This flat chassis joins everything on a small guarded quadcopter; 5,000 are needed a year. From the centre of the motor square, x right and y to the nose, it meets: motors below at (±50.2, ±50.2), each with four M2 screws on a 12 mm circle along x and y; the guard's four cups, 2.5 mm deep, which take the lobed arm ends with 0.3 mm of play all round; a controller on a 25.5 mm square; posts at (0, 27), (0, -33) and (±23.1, 93.3); strap rails at (±24.5, 14.8) and (±24.5, -16.2); 5.6 mm damper necks at (±22, 53) and (±22, 86); a 15.4 x 8 mm battery socket at (0, -50.7) with screws at x ±10.3; an antenna holder at (±5, -61). A 26.6 mm wide camera assembly hangs through the nose from y = 71 forward, and coaxial plugs at (±17.6, ∓2) and (0, 19) are pressed home from above. The battery lies on top. Each motor lifts 9.3 N, plugging in pushes 50 N, and bare solder joints lie close below.

The plate must be light, stiff and insulating, since wires lie against it and solder joints close below it. Phenolic laminate does this and routes cleanly from sheet.

At 3.5 mm thick, a rear arm 6.5 mm wide sees 9.3 N x 16 mm / 13.3 mm³ = 11 MPa, far below the laminate's roughly 100 MPa. Plugging in gives about 25 MPa in the web beside the rear post.

Screws under the battery get counterbores of 4.2 x 1.3 mm, so their heads lie flush and 2.2 mm of plate stays under them. The socket and antenna holder get 3 mm holes for press nuts. The nose is an open fork round the camera. Slots over the coaxial plugs let a tool press them home. Windows between the load paths save mass.

No inside corner is under 0.9 mm, so a cutter of up to 1.8 mm can run the whole outline.

The part in build123d (millimetres):

```python
"""Main plate."""

from functools import cache
from math import cos, radians, sin, tan
from build123d import *

ARM = 50.2  # each rotor axis from the centre, along X and Y
ROTORS = {"front left": (-1, 1), "front right": (1, 1), "rear right": (1, -1), "rear left": (-1, -1)}
M2_CLEAR = 2.2
COUNTERBORE_D, COUNTERBORE_H = 4.2, 1.3
PRESS_NUT_D = 3
PLATE_T = 3.5
PLATE_EDGE = [(17, 68.5, 2), (14.1, 87, 5), (14.3, 93.4, 3.5), (24, 97.7, 3.5), (28.6, 92.6, 3.5), (27.1, 86.5, 5),
              (38.4, 43.9, 1.3), (46, 49, 0), (49, 51, 0), (52, 48, 0), (44.6, 40.6, 0), (29.7, 26.2, 10), (29.7, 2.4, 3),
              (26.8, -0.3, 2), (26.8, -16.4, 2), (29.7, -19.3, 2.5), (29.7, -23.5, 2), (52, -48, 0), (47, -52, 0),
              (37, -41.3, 4), (14.8, -54.7, 3), (12.4, -58, 3), (8.2, -60.2, 3), (7.8, -63.8, 1.5)]
PLATE_WINDOWS = [
    [(22.6, 77, 0.9), (26, 74.3, 2), (27.5, 67.4, 0.9), (22.6, 69.8, 0.9)],
    [(22.8, 66.8, 0.9), (28.3, 63.9, 2), (31, 53.5, 0.9), (27.3, 54.3, 0.9), (26, 59.5, 2), (22.8, 61.5, 0.9)],
    [(7.9, 49, 0.9), (12.2, 49, 1.5), (17.2, 39.8, 1.5), (13.9, 32.5, 0.9), (10.7, 37.3, 1.5), (12, 41.2, 1.5)],
    [(5.5, -26.3, 0.9), (10.4, -32, 2), (9.3, -43.2, 1.1), (5.5, -39.6, 2)],
    [(16.1, -23.6, 2.2), (32.6, -37.5, 2.2), (14.7, -47.9, 2.2)]]
GILL, GILL_PITCH, GILLS = [(21, 21.7, 0.9), (21, 25.9, 1.5), (26.5, 29.8, 0.9), (26.5, 25.5, 1.5)], 7.8, 3
ARROW_WINDOW = [(0, 43.2, 0.9), (2.7, 39.5, 2), (3.7, 36, 1), (6.8, 35, 1), (7.2, 30.8, 0.9), (0, 33.1, 2)]
NOSE_WINDOW = [(0, 53.7, 3), (6, 55.4, 0.9), (6, 60, 1.5)]
BOARD_WINDOW_W, BOARD_WINDOW_L, BOARD_WINDOW_R = 12.2, 17.8, 2
SIDE_SLOT_X, SIDE_SLOT_W = 16.7, 3.8
CROSS_SLOT_Y, CROSS_SLOT_L, CROSS_SLOT_W = 20.8, 18, 3.6
TIE_SLOT_AT, TIE_SLOT_L, TIE_SLOT_W = (22.7, 8.7), 4.2, 2.6
SPARE_HOLE_AT = (17.3, 91.2)
PAD_R, PAD_NOTCH_AT, PAD_NOTCH_R, PAD_LOBE_R = 9, 9.2, 2.4, 2.6  # motor pad
INSIDE_R = 0.9  # smallest inside corner of the routed plate
NOSE_POST_AT, FRONT_POST_Y, REAR_POST_Y = (23.1, 93.3), 27, -33
RAIL_X = 24.5
RAIL_Y = -0.7
RAIL_SCREWS = 31
STACK_PITCH = 25.5  # standard controller pattern
MOUNT_CIRCLE = 12
DAMPER_X = 22
DAMPER_Y = 69.5
DAMPER_SPAN = 33
DAMPER_NECK = 5.6
SOCKET_Y = -50.7
SOCKET_SCREWS = 20.6
SOCKET_W = 15.4
SOCKET_L = 8
TAIL_SCREW_AT = (5, -61)


def polar(r, angle, centre=(0, 0)):
    return centre[0] + r * cos(radians(angle)), centre[1] + r * sin(radians(angle))


def pair(x, y):
    return [(-x, y), (x, y)]


def flipped(rows):
    return [(-x, *rest) for x, *rest in reversed(rows)]


def whole(rows):
    """An outline that is symmetric about the centre line, from its right half."""
    return rows + flipped([row for row in rows if row[0]])


ROTOR_AT = [(sx * ARM, sy * ARM) for sx, sy in ROTORS.values()]
MOUNT_AT = [polar(MOUNT_CIRCLE / 2, 90 * k) for k in range(4)]
MOTOR_SCREW_AT = [(x + u, y + v) for x, y in ROTOR_AT for u, v in MOUNT_AT]
STACK_AT = [(sx * STACK_PITCH / 2, sy * STACK_PITCH / 2) for sx, sy in ROTORS.values()]
CENTRE_POSTS = [(0, FRONT_POST_Y), (0, REAR_POST_Y)]
NOSE_POSTS = pair(*NOSE_POST_AT)
DAMPER_AT = pair(DAMPER_X, DAMPER_Y + DAMPER_SPAN / 2) + pair(DAMPER_X, DAMPER_Y - DAMPER_SPAN / 2)
RAIL_SCREW_AT = pair(RAIL_X, RAIL_Y + RAIL_SCREWS / 2) + pair(RAIL_X, RAIL_Y - RAIL_SCREWS / 2)
PRESS_NUT_AT = pair(SOCKET_SCREWS / 2, SOCKET_Y) + pair(*TAIL_SCREW_AT)
COUNTERBORE_AT = MOTOR_SCREW_AT + STACK_AT + CENTRE_POSTS + pair(*SPARE_HOLE_AT)
PLATE_HOLE_AT = COUNTERBORE_AT + NOSE_POSTS + RAIL_SCREW_AT
ROTOR_TURNS = (90, 0, 270, 180)  # of each rotor's arm, in degrees from the front right one


def outline(arcs):
    """The face inside rows of start, middle, end of an arc, with straight lines from one to the next."""
    if sum(a[1].cross(b[1]).Z for a, b in zip(arcs, arcs[1:] + arcs[:1])) < 0:
        arcs = [arc[::-1] for arc in reversed(arcs)]
    with BuildSketch() as sketch:
        with BuildLine():
            for (start, middle, end), following in zip(arcs, arcs[1:] + arcs[:1]):
                if (start - end).length > 1e-6:
                    ThreePointArc(start, middle, end)
                if (end - following[0]).length > 1e-6:
                    Line(end, following[0])
        make_face()
    return sketch.face()


def rounded(rows):
    """A polygon through rows of x, y, corner radius."""
    corners, arcs = [Vector(x, y) for x, y, _ in rows], []
    for k, (corner, (_, _, radius)) in enumerate(zip(corners, rows)):
        back, on = (corners[k - 1] - corner).normalized(), (corners[(k + 1) % len(rows)] - corner).normalized()
        half = radians(back.get_angle(on)) / 2
        middle = corner + (back + on).normalized() * (radius / sin(half) - radius) if radius else corner
        arcs.append((corner + back * radius / tan(half), middle, corner + on * radius / tan(half)))
    return outline(arcs)


def sharp_corners(sketch):
    ends = [(edge @ t, (edge % t) * way) for edge in sketch.edges() for t, way in ((0, 1), (1, -1))]
    return [v for v in sketch.vertices() if sum((way for p, way in ends if (p - Vector(v)).length < 1e-4), Vector()).length > 0.03]


@cache
def pad_outline(grow=0.0):
    """The lobed end of an arm that points along the diagonal."""
    with BuildSketch() as pad:
        Circle(PAD_R + grow)
        with PolarLocations(PAD_NOTCH_AT, 2, 135):
            Circle(PAD_NOTCH_R - grow, mode=Mode.SUBTRACT)
        fillet(sharp_corners(pad), PAD_LOBE_R + grow)
    return pad.sketch


ARM_PLACES = [Pos(*at) * Rot(0, 0, turn) for at, turn in zip(ROTOR_AT, ROTOR_TURNS)]


@cache
def main_plate_outline():
    with BuildSketch() as plate:
        add(rounded(whole(PLATE_EDGE)))
        add([place * pad_outline() for place in ARM_PLACES])
        fillet(sharp_corners(plate), INSIDE_R)
        gills = [[(x, y + k * GILL_PITCH, r) for x, y, r in GILL] for k in range(GILLS)]
        for window in PLATE_WINDOWS + gills:
            add([rounded(window), rounded(flipped(window))], mode=Mode.SUBTRACT)
        add([rounded(whole(ARROW_WINDOW)), rounded(whole(NOSE_WINDOW))], mode=Mode.SUBTRACT)
        RectangleRounded(BOARD_WINDOW_W, BOARD_WINDOW_L, BOARD_WINDOW_R, mode=Mode.SUBTRACT)
        with Locations(*pair(SIDE_SLOT_X, 0)):
            SlotOverall(BOARD_WINDOW_L, SIDE_SLOT_W, rotation=90, mode=Mode.SUBTRACT)
        with Locations((0, CROSS_SLOT_Y), (0, -CROSS_SLOT_Y)):
            SlotOverall(CROSS_SLOT_L, CROSS_SLOT_W, mode=Mode.SUBTRACT)
        with Locations(*pair(*TIE_SLOT_AT)):
            SlotOverall(TIE_SLOT_L, TIE_SLOT_W, rotation=90, mode=Mode.SUBTRACT)
        with Locations((0, SOCKET_Y)):
            RectangleRounded(SOCKET_W + 0.3, SOCKET_L + 0.3, INSIDE_R, mode=Mode.SUBTRACT)
    return plate.face()


with BuildPart() as plate:
    extrude(main_plate_outline(), -PLATE_T)
    with Locations(*PLATE_HOLE_AT):
        Hole(M2_CLEAR / 2)
    with Locations(*COUNTERBORE_AT):
        Hole(COUNTERBORE_D / 2, COUNTERBORE_H)
    with Locations(*PRESS_NUT_AT):
        Hole(PRESS_NUT_D / 2)
    with Locations(*DAMPER_AT):
        Hole(DAMPER_NECK / 2)

result = plate.part
```
